A machine that stands on screw feet is rolled on four swivel castors, and this piece carries one of them from the underside of a 40 mm wide rail, which is 110 mm above the floor when the feet are down; then the wheel must hang just clear. The rail has a groove along its middle for M8 nuts. The castor is 100 mm tall under its M12 × 25 stem, is rated at 735 N, trails 30 mm and sweeps a circle of 68 mm radius, which must stay inside the rail's outer face and miss a post whose inner corner lies 68 mm along the rail from the castor and 20 mm in from the rail's centre line. Yearly need: 800.

The height settles the thickness: 110 mm less the castor's 100 leaves 10, and 9.53 mm plate lets the wheel hang 0.47 mm off the floor. The M12 stem still has length for a lock nut on top.

The castor stands 65 mm in from the rail's centre line. There the nut is clear of the rail, the wheel stays within the outer face, and about 14 mm remain to the post's corner.

With the wheel trailing inward the load acts 75 mm beyond the rail's edge. That is 735 × 75 = 55 N m on a section 110 mm wide, or 33 MPa, which is low for S235. Two M8 screws, 76 mm apart in the groove, hold the back edge with about 1.4 kN each.

The outline is laser-cut with 6 mm corners and the three holes are drilled in a jig. Tumbling takes off the burrs, and zinc protects the plate near wet floors.

The model, in FreeCAD:

```python
"""Castor plate."""

import FreeCAD as App
import Part
from FreeCAD import Vector

T95 = 9.53
CLEAR = {3: 3.4, 4: 4.5, 5: 5.5, 6: 6.6, 8: 9}
CASTOR_SET_BACK = 65
CASTOR_SCREWS = 38
Z = Vector(0, 0, 1)


def row(count, pitch):
    return [(k - (count - 1) / 2) * pitch for k in range(count)]


def block(xs, ys, zs, radius):
    """A box between limits, its edges along Z rounded."""
    size = [abs(b - a) for a, b in (xs, ys, zs)]
    solid = Part.makeBox(*size, Vector(min(xs), min(ys), min(zs)))
    upright = [e for e in solid.Edges if e.BoundBox.ZLength > size[2] / 2]
    return solid.makeFillet(radius, upright)


def holes(solid, points, way, d, depth):
    return solid.cut([Part.makeCylinder(d / 2, depth, Vector(*p), way) for p in points])


plate = block((-55, 55), (-17, CASTOR_SET_BACK + 22), (-T95, 0), radius=6)
plate = holes(plate, [(x, 0, 0) for x in row(2, 2 * CASTOR_SCREWS)], -Z, CLEAR[8], T95)
plate = holes(plate, [(0, CASTOR_SET_BACK, 0)], -Z, 12.5, T95)

result = plate
Part.show(result)
```
